One carriage a year is needed to carry a 2.2 kg rotary hammer, bit upward, along two 20 mm tubes on a drone. Datum: the hammer's spindle axis at the tubes' height; the tubes run along y at x ±72 mm. Travel is 175 mm each way between stops 231.5 mm from the middle, on flanged bushes 23 mm outside and 21.5 long, with 1.5 mm flanges. At this height the hammer is 76 mm wide (x ±38) and reaches from y -38 to 60, with 28 mm corners; a separate cap closes round its back from y 12.5, on two M4 screws at x ±47.5. Its flat tail is 76 mm below the datum, and moving parts pass 95 mm below. Drilling pushes the hammer down its axis with 150 N, plus blows. A 10 mm wide belt along y, at x 74.5 and 19 mm up, pulls with up to 85 N through two clamps 28 mm apart, centred on y 28, each with two M3 screws 19 mm apart, and a 10 mm cable bundle is tied at x -72, y 49, 25 mm down.

Friction at the waist shouldn't have to carry 150 N and hammer blows, so the carriage does two jobs: a half cradle steadies the hammer, and a heel under its tail takes the feed through a 3 mm rubber pad. It is one PA12 piece, powder printed, as only one is made.

- The cradle is 28 mm high with 4.5 mm walls. It ends at y 11, which leaves a gap of 1.5 mm for the screws to draw the cap across. Its flats are relieved by 0.5 mm, so that, with the cap, it grips the hammer's four corners.
- The heel hangs on a single arm of 18 by 22 mm, at x -60 to -42. Its pad is centred at x -15, close to the arm. Where the 9 by 22 mm toe meets its root, 150 N × 21 mm = 3.2 N m gives about 11 MPa.
- The arm flares on to both cross beams, and the space between them is solid on that side. The other side has only a 3 mm web.
- The runners are 110 mm long, which with the bush flanges fills the 113 mm that the travel leaves. Their seats are reamed.

The part in CadQuery (millimetres):

```python
"""Tool carriage. Runs on both bridge tubes, and is the front half of the hammer's cradle, with the heel under its tail."""

import math
import cadquery as cq

LEAD_IN = 0.6
CLEAR = {2: 2.4, 2.5: 2.9, 3: 3.4, 4: 4.5}  # clearance holes
INSERT_D, INSERT_L = {3: 4, 4: 5.6}, {3: 4, 4: 8}  # heat-set inserts: hole and length
STRAP_PITCH = 10.6
ANCHOR_T = 8
ANCHOR_W = 18
BRIDGE_Z = 445
BRIDGE_X = 72
CARRIAGE_L = 110
RUNNER_D = 30
RAIL_BUSH = (20, 23, 21.5, 30, 1.5)
BOW_DOWN = 25
BOW_Y = 44
BELT_Z = 470
BELT_W = 10
BELT_PITCH = 2
BELT_BACK = 0.38
BELT_LAND = 0.25
PULLEY_TEETH = 20
PULLEY_R = PULLEY_TEETH * BELT_PITCH / (2 * math.pi)
Y_BELT_X = 74.5
Y_CLAMP = 28
PAD_Z = BELT_Z - PULLEY_R + BELT_LAND
GRIP_L = 18.5
GRIP_W = 26
GRIP_BOLT = 9.5
GRIP_AT = 14
TOOL_Z = 369
WAIST = (38, -38, 60, 28)  # half width, front, back and corner radius of the hammer where it is clamped
CRADLE_H = 28
CRADLE_SPLIT = 11
CRADLE_WALL = 4.5
CRADLE_BOLT_X = 47.5
CRADLE_RELIEF = 0.5
CRADLE_PAD, HEEL_W, HEEL_T, HEEL_ARM = (30, 18, 3), 22, 9, (42, 60)  # a heel under the hammer's tail takes feed force and blows through rubber
CRADLE_PAD_X, HEEL_FLARE = -15, 45  # the pad lies close to the heel's arm, which widens from this far down to both of the carriage's cross beams
HEEL_Z = TOOL_Z - CRADLE_PAD[2] - BRIDGE_Z


def block(low, high):
    """A block between two corners."""
    size = [b - a for a, b in zip(low, high)]
    return cq.Workplane("XY").box(*size, centered=False).translate(low)


def belt_pad(body, at):
    """A seat for two belt clamps: the belt runs along y, in a channel as deep as its back is thick."""
    top = cq.Workplane("XY", origin=at)
    pad = top.rect(GRIP_W + 2, 2 * GRIP_AT + GRIP_L + 4).extrude(-7)
    channel = top.box(BELT_W + 0.6, 100, 2 * (BELT_BACK + BELT_LAND))
    inserts = (
        top.rarray(2 * GRIP_BOLT, 2 * GRIP_AT, 2, 2)
        .circle(INSERT_D[3] / 2)
        .extrude(-(INSERT_L[3] + 1.5))
    )
    return body.union(pad).cut(channel).cut(inserts)


def runner_bore():
    """Reamed seats for a flanged bush at both ends of a sleeve."""
    r, end = RAIL_BUSH[1] / 2, CARRIAGE_L / 2
    seat_end = end - RAIL_BUSH[2]
    return (
        cq.Workplane("XY")
        .polyline([
            (0, -end),
            (r + LEAD_IN, -end),
            (r, LEAD_IN - end),
            (r, -seat_end),
            (r + 0.3, -seat_end),
            (r + 0.3, seat_end),
            (r, seat_end),
            (r, end - LEAD_IN),
            (r + LEAD_IN, end),
            (0, end),
        ])
        .close()
        .revolve(360, (0, 0, 0), (0, 1, 0))
    )


def hammer_section(half, front, back, r, inset=0):
    """The hammer's waist, as high as the cradle."""
    return (
        cq.Workplane("XY")
        .box(2 * (half - inset), back - front - 2 * inset, CRADLE_H)
        .edges("|Z")
        .fillet(r - inset)
        .translate((0, (front + back) / 2, 0))
    )


def hanging_anchor(body, at):
    """An anchor for the cable bundle, under a runner."""
    x, y, z = at
    anchor = (
        block((x - 6, y - ANCHOR_T, z - ANCHOR_W / 2), (x + 6, y, z + BOW_DOWN))
        .edges("|Y")
        .fillet(4)
    )
    strap_holes = (
        cq.Workplane("XZ", origin=at)
        .pushPoints([(0, -STRAP_PITCH / 2), (0, STRAP_PITCH / 2)])
        .circle(CLEAR[3] / 2)
        .extrude(ANCHOR_T)
    )
    return body.union(anchor).cut(strap_holes)


def hammer_room():
    half, front, back, r = WAIST
    h = CRADLE_H / 2
    return (
        hammer_section(*WAIST)
        .union(block((-half - CRADLE_RELIEF, front + r - 4, -h), (half + CRADLE_RELIEF, back - r + 4, h)))
        .union(block((r - half - 4, front - CRADLE_RELIEF, -h), (half - r + 4, back + CRADLE_RELIEF, h)))
    )


BOW_ANCHOR = (-BRIDGE_X, BOW_Y, -BOW_DOWN)
CARRIAGE_PAD = (Y_BELT_X, Y_CLAMP, PAD_Z - BRIDGE_Z)

(inner, outer), toe, front = HEEL_ARM, CRADLE_PAD_X + CRADLE_PAD[0] / 2 + 1, WAIST[1] - CRADLE_WALL + 1

runners = (
    cq.Workplane("XZ")
    .pushPoints([(-BRIDGE_X, 0), (BRIDGE_X, 0)])
    .circle(RUNNER_D / 2)
    .extrude(CARRIAGE_L / 2, both=True)
)

heel_flare = (
    cq.Workplane("YZ", origin=(-outer, 0, 0))
    .polyline([(0, 0), (front, 0), (front, -10), (-HEEL_W / 2, -HEEL_FLARE), (0, -HEEL_FLARE)])
    .close()
    .extrude(outer - inner)
)

heel = (
    cq.Workplane("XZ")
    .polyline([
        (-inner, 0),
        (-outer, 0),
        (-outer, HEEL_Z),
        (HEEL_T - outer, HEEL_Z - HEEL_T),
        (CRADLE_PAD_X, HEEL_Z - HEEL_T),
        (toe, HEEL_Z - HEEL_T / 2),
        (toe, HEEL_Z),
        (6 - inner, HEEL_Z),
        (-inner, HEEL_Z + 8),
    ])
    .close()
    .extrude(HEEL_W / 2, both=True)
)

carriage = (
    hammer_section(*WAIST, -CRADLE_WALL)
    .cut(block((-BRIDGE_X, CRADLE_SPLIT, -CRADLE_H), (BRIDGE_X, 100, CRADLE_H)))
    .union(block((-BRIDGE_X, -3, -10), (BRIDGE_X, CRADLE_SPLIT, 10)))
    .union(block((-BRIDGE_X, front, -10), (BRIDGE_X, WAIST[1] + 1, 10)))
    .union(block((-BRIDGE_X, WAIST[1], -10), (0, 0, 10)))
    .union(block((0, WAIST[1], -1.5), (BRIDGE_X, 0, 1.5)))
    .union(runners)
    .union(heel_flare)
    .union(heel)
)
carriage = belt_pad(carriage, CARRIAGE_PAD)
carriage = hanging_anchor(carriage, BOW_ANCHOR)
carriage = carriage.cut(hammer_room())
for x in (-BRIDGE_X, BRIDGE_X):
    carriage = carriage.cut(runner_bore().translate((x, 0, 0)))

cradle_inserts = (
    cq.Workplane("XZ", origin=(0, CRADLE_SPLIT, 0))
    .pushPoints([(-CRADLE_BOLT_X, 0), (CRADLE_BOLT_X, 0)])
    .circle(INSERT_D[4] / 2)
    .extrude(INSERT_L[4] + 1.5)
)

result = carriage.cut(cradle_inserts)
```
